Design the screw that holds a terminal cover shut and lets an official seal it with wire. Measure from the cover's outer face, inward positive.

1. The cover is 1.4 mm thick there, with a tapped M3 hole.
2. An M3 standoff starts at 12 mm and is threaded for 4.5 mm.
3. When undone, the screw must come free of the standoff but stay in the cover.
4. The sealing wire needs a 1.5 mm hole. It also passes through an eye on the cover, whose hole is 1.4 mm above the outer face and 11 mm to the side.
5. A cross-head screwdriver turns it. Indoor use, opened a few times in its life.
6. Yearly need: 40,000.

The screw reaches 16 mm below the cover's face, which gives 4 mm of thread in the standoff and stops 0.5 mm short of its end. Eight turns free it.

Only the last 5.5 mm is threaded. Above that the shank is waisted to 2.3 mm, thinner than an M3 thread's core, so it slides through the tapped cover while the threaded tip cannot fall out. The tip is wound through the cover once, at assembly.

Under the 8 mm head a neck, 5.5 mm across and 2.8 mm high, seats on the cover. The 1.5 mm wire hole crosses it at 1.4 mm, level with the eye. The cross recess ends 0.65 mm above this hole.

C10C steel is headed and thread rolled. The waist is then turned and the hole drilled, since heading forms neither, and nickel plating protects it indoors.

The part in FreeCAD (millimetres):

```python
"""Sealing screw. z = 0 is the cover's outer face, and z runs outward to the head, against the brief's inward measure."""

import math

import FreeCAD as App
import Part
from FreeCAD import Vector

M3 = 3
CROWN, RECESS_L, RECESS_W, RECESS_DEEP, POINT_D, POINT_DEEP = 0.6, 0.55, 0.13, 0.65, 0.4, 1  # a pan head's top and cross recess, as parts of its sizes
SEAL_WIRE_D = 1.5
SEAL_L, SEAL_THREAD, NECK_D, NECK_H, SEAL_HEAD_D, SEAL_HEAD_H = 16, 5.5, 5.5, 2.8, 8, 2.4
SEAL_SHANK = 2.3  # waisted to slide inside the crests of the cover's thread


def make_screw(d, length, head_d, head_h, neck=0):
    """A pan head screw with a cross recess."""
    top = neck + head_h
    crown, rim = Vector(CROWN * head_d / 2, 0, top), Vector(head_d / 2, 0, neck + head_h / 2)
    outline = Part.makePolygon([
        crown,
        Vector(0, 0, top),
        Vector(0, 0, -length),
        Vector(0.4 * d, 0, -length),
        Vector(d / 2, 0, 0.1 * d - length),
        Vector(d / 2, 0, neck),
        Vector(head_d / 2, 0, neck),
        rim,
    ])
    chord = rim - crown
    sagitta = head_h - math.sqrt(head_h**2 - (chord.Length / 2) ** 2)
    outward = Vector(-chord.z, 0, chord.x)
    outward.normalize()
    arc = Part.Arc(rim, (crown + rim) * 0.5 + outward * sagitta, crown).toShape()
    profile = Part.Face(Part.Wire(outline.Edges + [arc]))
    screw = profile.revolve(Vector(0, 0, 0), Vector(0, 0, 1), 360)

    slot_l, slot_w, deep = RECESS_L * head_d, RECESS_W * head_d, RECESS_DEEP * head_h
    recess = Part.makeBox(slot_l, slot_w, deep, Vector(-slot_l / 2, -slot_w / 2, top - deep))
    recess = recess.fuse(Part.makeBox(slot_w, slot_l, deep, Vector(-slot_w / 2, -slot_l / 2, top - deep)))
    screw = screw.cut(recess.removeSplitter())
    # seat for the driver's point
    point_h = POINT_DEEP * head_h
    seat = Part.makeCone(RECESS_W * head_d / 2, POINT_D * head_d / 2, point_h, Vector(0, 0, top - point_h))
    return screw.cut(seat).removeSplitter()


screw = make_screw(M3, SEAL_L, SEAL_HEAD_D, SEAL_HEAD_H, NECK_H)
screw = screw.fuse(Part.makeCylinder(NECK_D / 2, NECK_H)).removeSplitter()

waist_h = SEAL_L - SEAL_THREAD
waist_base = Vector(0, 0, -waist_h)
waist = Part.makeCylinder(M3, waist_h, waist_base).cut(Part.makeCylinder(SEAL_SHANK / 2, waist_h, waist_base))
screw = screw.cut(waist)

# hole for the sealing wire
wire_hole = Part.makeCylinder(SEAL_WIRE_D / 2, SEAL_HEAD_D, Vector(0, -SEAL_HEAD_D / 2, NECK_H / 2), Vector(0, 1, 0))
screw = screw.cut(wire_hole)

result = screw.removeSplitter()
Part.show(result)
```
